A thermal imaging core in a drone's camera gives off 0.3 W, and its picture suffers when it warms up. Its flat back, 15 × 15 mm, faces a flat aluminium cover across a gap of 1 mm.

The part between them must:
- carry the heat across with no more than 2 K of difference;
- take up small errors in the gap without pushing hard on the core, which is only bonded at its front;
- insulate, since the core's back is a circuit board;
- stay in place on the core while the cover is put on, with no extra glue;
- stay soft from 0 to 40 °C.

We use 3,000 a year.

A soft gap-filler sheet of silicone meets every point: it conducts heat, insulates, gives way, and clings by its own tack. Grease wouldn't bridge 1 mm, and a metal block would push on the bond.

The pad is 1.25 mm thick when free, so the 1 mm gap squeezes it by a fifth. That keeps both faces in contact if the gap comes out slightly wide, and the push stays small.

At 12 × 12 mm it stays 1.5 mm inside the core's edges, which leaves room to spread and to be laid on by hand. With a modest sheet of 2 W/mK the resistance is 0.001 / (2 × 0.000144) = 3.5 K/W, so 0.3 W costs about 1 K.

It is cut from sheet on a steel-rule die. The corners are rounded at 1 mm, which suits the bent rule.

The part in build123d (millimetres):

```python
"""Core pad."""

from build123d import *

CORE_PAD = (12, 12, 1)
PAD_SQUEEZE = 0.2


def flat(width, length, thick, radius, holes=()):
    """A pad or board with round corners, and holes as (diameter, places)."""
    with BuildPart() as piece:
        with BuildSketch():
            RectangleRounded(width, length, radius)
            for d, places in holes:
                with Locations(*places):
                    Circle(d / 2, mode=Mode.SUBTRACT)
        extrude(amount=thick)
    return piece.part


def gap_pad(width, length, gap):
    """Heat-conducting, and drawn at its free thickness, into what it presses on."""
    return flat(width, length, gap / (1 - PAD_SQUEEZE), 1)


result = gap_pad(*CORE_PAD)
```
